- Seals a round lead where it enters a plastic cap on a motor; two to a motor, 8,000 a year.
- Lead: jacket 5.5 mm, its axis 3.5 mm above the flat gasket on which cap and bush stand.
- The cap's wall is 1.3 mm thick. Its opening is an arch, open at the foot: 7.1 mm wide at the height of the lead's axis, round above it, and 7.4 mm wide at the foot.
- Inside the cap, a rib stands 1.8 mm behind the wall.
- The cap is lowered over the bush, which is already on the lead.
- Pull on the lead is taken elsewhere.
- IP55; oil mist; warm.

Three surfaces have to seal: the jacket, the arch and the flat below. A soft piece shaped like the arch does all three, moulded in NBR for the oil.

The bore is 5.2 mm, so the 5.5 mm jacket stretches it. The neck is 7.4 mm wide, which the arch squeezes by 0.15 mm on each side at the axis. Toward the foot the squeeze fades, so the cap slides down over the rubber without dragging it along. The flat underside leaves 0.9 mm of rubber below the bore.

A nose 8.2 mm wide outside and a collar 8.6 mm wide inside keep the bush in the wall. The neck between them is 1.6 mm long for a wall of 1.3 mm, so the cap drops in easily. Nose and collar are 1.5 mm long each, which keeps the collar in front of the rib.

The model, in FreeCAD:

```python
"""Lead bush. z runs along the lead; z = 0 is the inside of the cap's front wall."""

import FreeCAD as App
import Part
from FreeCAD import Vector

CAP_WALL = 1.3
BUSH_W = 7.4
BUSH_AXIS = 3.5
BUSH_BORE = 5.2  # tight on the jacket
BUSH_NOSE = (8.2, 1.5)  # width, length; the cap's wall stands between nose and collar
BUSH_GROOVE = CAP_WALL + 0.3
BUSH_COLLAR = (8.6, 1.5)


def arch(width, z):
    """The outline of a lead bush, standing on the flat gasket, across the lead at z."""
    half = width / 2
    left = Vector(-half, BUSH_AXIS, z)
    right = Vector(half, BUSH_AXIS, z)
    sides = Part.makePolygon([left, Vector(-half, 0, z), Vector(half, 0, z), right])
    top = Part.Arc(right, Vector(0, BUSH_AXIS + half, z), left).toShape()
    return Part.Face(Part.Wire(sides.Edges + [top]))


parts = []
for start, width, length in ((0, *BUSH_COLLAR), (-BUSH_GROOVE, BUSH_W, BUSH_GROOVE), (-BUSH_GROOVE - BUSH_NOSE[1], *BUSH_NOSE)):
    parts.append(arch(width, start).extrude(Vector(0, 0, length)))
bush = parts[0].multiFuse(parts[1:])

bore_length = BUSH_NOSE[1] + BUSH_GROOVE + BUSH_COLLAR[1] + 2
bore = Part.makeCylinder(BUSH_BORE / 2, bore_length, Vector(0, BUSH_AXIS, -BUSH_GROOVE - BUSH_NOSE[1] - 1))
bush = bush.cut(bore).removeSplitter()

result = bush
Part.show(result)
```
